We need the piece that turns finger presses into switch presses on a bedside machine's keypad, and carries light from six lamps to the surface. Wet hands and cleaners will reach it.

Positions are in mm from the keypad's lower left corner, heights from the circuit board's top. The housing's roof lies from 8.0 to 10.5. It has five openings of 17.6 x 13.6 with 6.3 corners, at (31, 74), (31, 40), (60, 82), (60, 57) and (60, 32), and six 3.4 holes at x = 86, from y = 24.5 in steps of 13. The switches stand under the openings, 5.0 high, and the lamps under the holes. Housing posts 6 across come down to the board at (45.5, 57) and at x = 14.5 and 95, each at y = 22.5 and 93.5. Keys should stand a little proud of the roof.

500 a year.

Five keys, six light paths and a splash barrier can be one piece if it is soft. I press it in silicone, which flexes for years and lets light through.

A 1.5 mm web lies under the roof and joins everything. Its rim, 1.5 to 1.7 mm thick, stands on the board and fills the 8 mm gap, so the web is held up all round and drips that pass a key stay off the switches. The keys are 17 x 13 mm, which leaves 0.3 mm a side in the openings. They stand 1.5 mm proud, with edges rounded 0.8 mm. Under each key a 5 mm plunger ends 0.5 mm above its switch, so a mat that sits slightly low does not hold a switch down.

The light pegs are 3 mm across and end flush with the roof. The post in the middle passes through a 5.5 mm hole, which stretches over its 6 mm, so that the web grips the post and seals there; the outline passes between the other four. A hole of 6.6 mm would clear the post, but leave a gap of 0.3 mm round it, through which water between web and roof could run down to the board and the switches. Keys and pegs taper by 2 degrees to leave the mould.

The model, in CadQuery:

```python
"""Key mat. Five keys and six light pegs on a silicone web, whose rim stands on the board.
Heights here run from the housing's underside; the board's top lies at 11.5."""

import cadquery as cq

DRAFT = 1
PANEL_HEIGHT = 22
PANEL_WALL = 2.5
PANEL_ROOF = PANEL_HEIGHT - PANEL_WALL
KEYS = [(31, 74), (31, 40), (60, 82), (60, 57), (60, 32)]
KEY_SIZE = (17, 13, 6)
LAMPS = [(86, 24.5 + 13 * k) for k in range(6)]
PANEL_BOARD_Z = 9.9
BOARD_T = 1.6
PANEL_BOARD_TOP = PANEL_BOARD_Z + BOARD_T
PANEL_BOARD_SCREWS = [(s, t) for s in (14.5, 95, 191) for t in (22.5, 93.5)] + [(45.5, 57)]
MAT, MAT_RADIUS, MAT_T, SWITCH_HEIGHT = [(20, 21), (90.5, 19), (90.5, 95), (20, 93)], 3, 1.5, 5
RIM_T = 1.6

web = PANEL_ROOF - MAT_T


def level(height):
    """A workplane at a height over the housing's underside."""
    return cq.Workplane("XY", origin=(0, 0, height))


# Insetting the sharp outline and growing it back rounds its corners
mat = (
    level(PANEL_ROOF)
    .polyline(MAT)
    .close()
    .offset2D(-MAT_RADIUS)
    .offset2D(MAT_RADIUS)
    .extrude(PANEL_BOARD_TOP - PANEL_ROOF, taper=DRAFT)
)
mat = mat.cut(
    level(PANEL_BOARD_TOP)
    .polyline(MAT)
    .close()
    .offset2D(-MAT_RADIUS)
    .offset2D(MAT_RADIUS - RIM_T)
    .extrude(web - PANEL_BOARD_TOP, taper=DRAFT)
)

length, width, radius = KEY_SIZE
mat = mat.union(
    level(PANEL_ROOF)
    .pushPoints(KEYS)
    .rect(length - 2 * radius, width - 2 * radius)
    .offset2D(radius)
    .extrude(PANEL_HEIGHT + 1.5 - PANEL_ROOF, taper=2)
)
mat = mat.faces(">Z").edges().fillet(0.8)

mat = mat.union(
    level(web)
    .pushPoints(KEYS)
    .circle(5 / 2)
    .extrude(PANEL_BOARD_TOP + SWITCH_HEIGHT + 0.5 - web, taper=2)
)
mat = mat.union(
    level(PANEL_ROOF)
    .pushPoints(LAMPS)
    .circle(3 / 2)
    .extrude(PANEL_HEIGHT - PANEL_ROOF, taper=2)
)
# grips the housing's post, 6 across, and seals there
mat = mat.cut(level(web).pushPoints(PANEL_BOARD_SCREWS[-1:]).circle(5.5 / 2).extrude(MAT_T))

result = mat
```
